- Number: 96 a year.
- Job: carries the bearings at one end of a horizontal axis of a precision turntable, and at three of the four ends the motor's stator; at the fourth, a sensor plate uses the same seat and screws.
- Datum: the aluminium housing's outer face, z = 0, with z toward the motor.
- Housing: 160 mm bore, eight M8 threads on a 182 mm circle. Cable grommets 25 mm across stand 134 mm from the axis.
- Bearings: two of 125 mm outside, with spacers between them. Retainers close the stack at z = -87 and z = 8, each 156 mm across with six M5 screws on a 142 mm circle.
- Stator: 230 mm outside, 204 inside, seated at z = 26, with six M5 screws on a 216 mm circle.
- The axis is set square by shifting this part about 0.05 mm before it is tightened.
- At a floating end the bearings must slide, yet not drop as the frame turns over.
- Loads: 1,200 N radial, 700 N axial, 100 N m from the motor. 18 to 28 °C.

The bearing fit picks the material. Over 10 °C a 125 mm aluminium bore grows 0.014 mm more than the bearing, which is more than the whole play of a sliding fit. Cast iron differs by about 0.002 mm. The blank is sand cast, turned all over, and ground in the bore.

That bore runs straight through, 95 mm long, so both bearings sit in one cut. The register is 159.88 mm across and 20 long: its 0.12 mm of play allows the axis to be set square. Behind it the body drops to 158 mm, which leaves about 6 mm of metal on either side of the retainers' M5 threads.

The flange is 14 mm thick. A recess 204 mm across and 12 deep takes the M8 heads, which end 4 mm below the stator. A rim 4 mm high centres the stator. The flange ends at 240 mm, 1.5 mm short of the grommets.

The model, in CadQuery:

```python
"""Trunnion cartridge."""

from math import radians, tan
import cadquery as cq

LEAD_IN = 0.5  # chamfer on turned and milled edges
ROOT = 0.4  # radius in turned corners
REGISTER_PLAY = 0.12  # of the large registers, within which an axis is set square and centred before its screws are tightened

# pitch and roll, with the roll motor
# z runs along the axis toward the motor, from the face that the cartridge's flange seats on
BEARING = (80, 125, 22)  # ISO 15: bore, outside, width
BODY = 160  # the cartridge's register
START = -87  # the cartridge's end at the frame
SEAT = 8  # its end at the motor, where the retainer seats
PLATE = 14  # thickness of its flange
DECK = 26  # the stator's seat and the shaft's end
MOTOR = (230, 170, 28, 40, 100, 8)  # outside, air gap, stack, length, the rotor's bore, the rotor's web
BODY_SCREWS = (8, 182, 8)  # each: thread, circle, count
RETAINER_SCREWS = (5, 142, 6)
STATOR_SCREWS = (5, 216, 6)

REGISTER_L = 20
STATOR_PILOT = 4
METRIC = {5: (0.8, 5.5, 10, 8.5, 4), 8: (1.25, 9, 15, 13, 6)}
POINT = 140  # degrees at a drill's tip


def turned_edges(corners):
    """Picks the circular edges that lie at the given corners (radius, z)."""
    return lambda e: e.geomType() == "CIRCLE" and any(
        abs(e.radius() - r) < 1e-3 and abs(e.Center().z - z) < 1e-3 for r, z in corners)


def tapped_holes(screws, z, depth, down=False):
    """Blind tapped holes on a circle, half a step off the x axis, with their mouths at z."""
    thread, circle, count = screws
    pitch = METRIC[thread][0]
    full, r = thread / 2, (thread - pitch) / 2
    drilled = depth + 3 * pitch  # depth of the drill's full diameter
    tip = drilled + r / tan(radians(POINT / 2))
    hole = (
        cq.Workplane("XZ")
        .polyline([(0, 1), (full, 1), (full, -depth), (r, -depth), (r, -drilled), (0, -tip)])
        .close()
        .revolve(360, (0, 0, 0), (0, 1, 0))
    )
    mouth = cq.Plane(origin=(0, 0, z), xDir=(1, 0, 0), normal=(0, 0, -1 if down else 1))
    return (
        cq.Workplane(mouth)
        .polarArray(circle / 2, 180 / count, 360, count)
        .eachpoint(hole.val(), useLocalCoordinates=True)
    )


bore, body, stator = BEARING[1] / 2, (BODY - REGISTER_PLAY) / 2, (MOTOR[0] + REGISTER_PLAY) / 2
rim, outside, top = STATOR_SCREWS[1] / 2 - STATOR_SCREWS[0] - 1, MOTOR[0] / 2 + 5, DECK + STATOR_PILOT

profile = [
    (bore, START), (BODY / 2 - 1, START), (BODY / 2 - 1, -REGISTER_L - 4), (body, -REGISTER_L),
    (body, 0), (outside, 0), (outside, top), (stator, top), (stator, DECK), (rim, DECK),
    (rim, PLATE), (BODY / 2, PLATE), (BODY / 2, SEAT), (bore, SEAT)]
chamfers = [
    (bore, START), (BODY / 2 - 1, START), (outside, 0), (outside, top),
    (stator, top), (rim, DECK), (BODY / 2, PLATE), (bore, SEAT)]
roots = [(body, 0), (stator, DECK), (rim, PLATE), (BODY / 2, SEAT)]

piece = (
    cq.Workplane("XZ")
    .polyline(profile)
    .close()
    .revolve(360, (0, 0, 0), (0, 1, 0))
    .edges().filter(turned_edges(chamfers)).chamfer(LEAD_IN)
    .edges().filter(turned_edges(roots)).fillet(ROOT)
)

# housing screws
thread, circle, count = BODY_SCREWS
piece = piece.cut(
    cq.Workplane("XY", origin=(0, 0, -1))
    .polarArray(circle / 2, 180 / count, 360, count)
    .circle(METRIC[thread][1] / 2)
    .extrude(PLATE + 2)
)

# stator screws
piece = piece.cut(tapped_holes(STATOR_SCREWS, DECK, 2 * STATOR_SCREWS[0] + 3))

# outer and inner retainer screws
depth = 2 * RETAINER_SCREWS[0] + 2
piece = piece.cut(tapped_holes(RETAINER_SCREWS, SEAT, depth))
piece = piece.cut(tapped_holes(RETAINER_SCREWS, START, depth, down=True))

result = piece
```
